The cover over a laser cutter's tube bay turns on two hinges. They sit on a strip of 1.2 mm steel roof that sticks out behind an upright bulkhead. Design the support under the strip at each hinge.

Sizes are from the corner between the roof's underside and the bulkhead's rear face, at the hinge's middle.

- The roof strip ends 20.8 mm behind the corner.
- The hinge leaf is 40 mm long and 5 mm thick. Its two M4 x 12 countersunk screws come down through the roof 25 mm apart, 9.3 mm behind the corner.
- The cover weighs about 3.1 kg. Folded right over, its centre is 92 mm ahead of the hinge pin, measured level, and only the hinges carry it: 15 N and 1.4 N m each.
- A nut on the bulkhead limits the depth to 39 mm below the roof.
- 800 are needed a year, for indoor use.

With the cover folded over, each hinge puts 3.1 kg x 9.81 / 2 x 0.092 m = 1.4 N m into the roof strip. Over the hinge's 40 mm, 1.2 mm sheet alone would see 1400 / (40 x 1.2² / 6) = 146 MPa, close to where soft sheet stays bent.

I therefore fold an angle from 3 mm S235, 160 mm long, and weld it into the corner. Over the same 40 mm its top leg sees 1400 / (40 x 3² / 6) = 23 MPa, and the 30 mm leg passes the load down into the bulkhead. That leg stays 9 mm clear of the nut below.

The top leg is 19.6 mm deep, so it ends 1.2 mm short of the roof's edge and stays hidden.

Two M4 threads are tapped straight into the top leg. Its 3 mm gives 4.3 turns, where the roof sheet would give 1.7, and no loose nuts are needed behind it. The threads are masked when the bracket is powder-coated after welding.

The part in FreeCAD (millimetres):

```python
"""Hinge bracket. Carries a hinge of the tube cover; about the corner between roof and bulkhead."""

import math

import FreeCAD as App
import Part
from FreeCAD import Vector

SHEET = 1.2
LUG = 3
BULKHEAD_Y = 562
HINGE_BRACKET = (160, 30)
HINGE_HOLES = 25
HINGE_GAP = 1
COVER_HINGE_Y = 585


def pair(span, mid=0):
    return [mid - span / 2, mid + span / 2]


def grid(us, vs):
    return [(u, v) for u in us for v in vs]


def folded(x, reach, drop, thick=SHEET):
    """The section of a bent sheet, in y, z at x. The inside radius is one thickness."""
    inside = thick
    outside = inside + thick

    def at(y, z):
        return Vector(x, y, z)

    def bend(radius):
        middle = radius * math.sqrt(0.5)
        return Part.Arc(
            at(outside, radius - outside),
            at(outside - middle, middle - outside),
            at(outside - radius, -outside),
        ).toShape()

    return Part.Face(Part.Wire([
        Part.makeLine(at(reach, 0), at(outside, 0)),
        bend(outside),
        Part.makeLine(at(0, -outside), at(0, -drop)),
        Part.makeLine(at(0, -drop), at(thick, -drop)),
        Part.makeLine(at(thick, -drop), at(thick, -outside)),
        bend(inside),
        Part.makeLine(at(outside, -thick), at(reach, -thick)),
        Part.makeLine(at(reach, -thick), at(reach, 0)),
    ]))


BRACKET_THREADS = grid(pair(HINGE_HOLES), [COVER_HINGE_Y - HINGE_HOLES / 2 - BULKHEAD_Y - SHEET])

length, drop = HINGE_BRACKET
reach = COVER_HINGE_Y - HINGE_GAP - BULKHEAD_Y - 2 * SHEET
part = folded(-length / 2, reach, drop, LUG).extrude(Vector(length, 0, 0))
for x, y in BRACKET_THREADS:
    part = part.cut(Part.makeCylinder(4 / 2, LUG, Vector(x, y, -LUG)))

result = part
Part.show(result)
```
